In a two-stage cold head, the first heat station takes heat from a radiation shield at about 70 K and passes it to helium inside the cylinders. It also joins the two cylinders.

Datum is its upper face, on the axis. The lower cylinder, 45 mm outside and 43 mm inside, comes up from below and ends 8 mm under the datum. The upper one, 22 mm outside and 20 mm inside, starts 6 mm under it. Both are thin stainless tubes, furnace brazed in. The lower one's bore is relieved over its last 10 mm, which leaves a 0.9 mm wall there. A displacer with a sliding seal is pushed up into the 20 mm bore at assembly.

The shield's floor lies on the upper face over indium foil. It has a 33 mm centre hole and four clearance holes for M4 on a 30 mm radius.

Helium reaches 40 bar inside, with high vacuum outside. 300 a year.

Conduction near 70 K and a clean furnace braze point to oxygen-free copper, turned from bar. The four M4 threads are tapped after brazing.

The plate is 68 mm across and 8 mm thick, which gives the shield a broad seat round its screws. A skirt, 52 mm outside and 16 mm deep, wraps the lower cylinder. It passes heat to the helium over that length and covers the relieved part of the wall.

At 40 bar the station is lifted with 1,452 mm² × 4 MPa = 5.8 kN. The skirt's braze carries this at under 3 MPa of shear. Brazing leaves the copper soft, so the plate itself must be proven in a pressure test.

A boss, 32 mm across and 4 mm high, deepens the upper socket to 10 mm and fits inside the shield's 33 mm hole. Both sockets have 0.05 mm of play on diameter for the braze. Their mouths have 1 mm chamfers, and another leads the seal into the 20 mm bore.

CAD program (OpenSCAD, mm):

```openscad
// First station.

$fn = 96;

PLAY = 0.05;  // on diameter, in both sockets
PLATE_T = 8;
CYLINDER1_D = 45;
BORE2 = 20;
CYLINDER2_D = 22;
CYLINDER2_SEAT = 6;
STATION1_D = 68;
SKIRT1_D = 52;
SKIRT1_L = 16;
STATION1_BOSS = 4;
STATION2_D = 32;
SHIELD_SCREWS = [for (a = [45 : 90 : 315]) 30 * [cos(a), sin(a)]];

CHAMFER = 1;
SCREW_D = 4;
eps = 0.01;

module body() {
    socket1 = (CYLINDER1_D + PLAY) / 2;
    socket2 = (CYLINDER2_D + PLAY) / 2;
    bottom = -PLATE_T - SKIRT1_L;

    rotate_extrude()
        polygon([
            // outside, from the skirt up to the boss
            [socket1 + CHAMFER, bottom],
            [SKIRT1_D / 2, bottom],
            [SKIRT1_D / 2, -PLATE_T],
            [STATION1_D / 2, -PLATE_T],
            [STATION1_D / 2, 0],
            [STATION2_D / 2, 0],
            [STATION2_D / 2, STATION1_BOSS],
            // second cylinder's socket
            [socket2 + CHAMFER, STATION1_BOSS],
            [socket2, STATION1_BOSS - CHAMFER],
            [socket2, -CYLINDER2_SEAT],
            // bore
            [BORE2 / 2, -CYLINDER2_SEAT],
            [BORE2 / 2, -PLATE_T + CHAMFER],
            [BORE2 / 2 + CHAMFER, -PLATE_T],
            // first cylinder's socket
            [socket1, -PLATE_T],
            [socket1, bottom + CHAMFER]
        ]);
}

difference() {
    body();
    for (p = SHIELD_SCREWS)
        translate([p[0], p[1], -PLATE_T - eps])
            cylinder(d = SCREW_D, h = PLATE_T + 2 * eps);
}
```
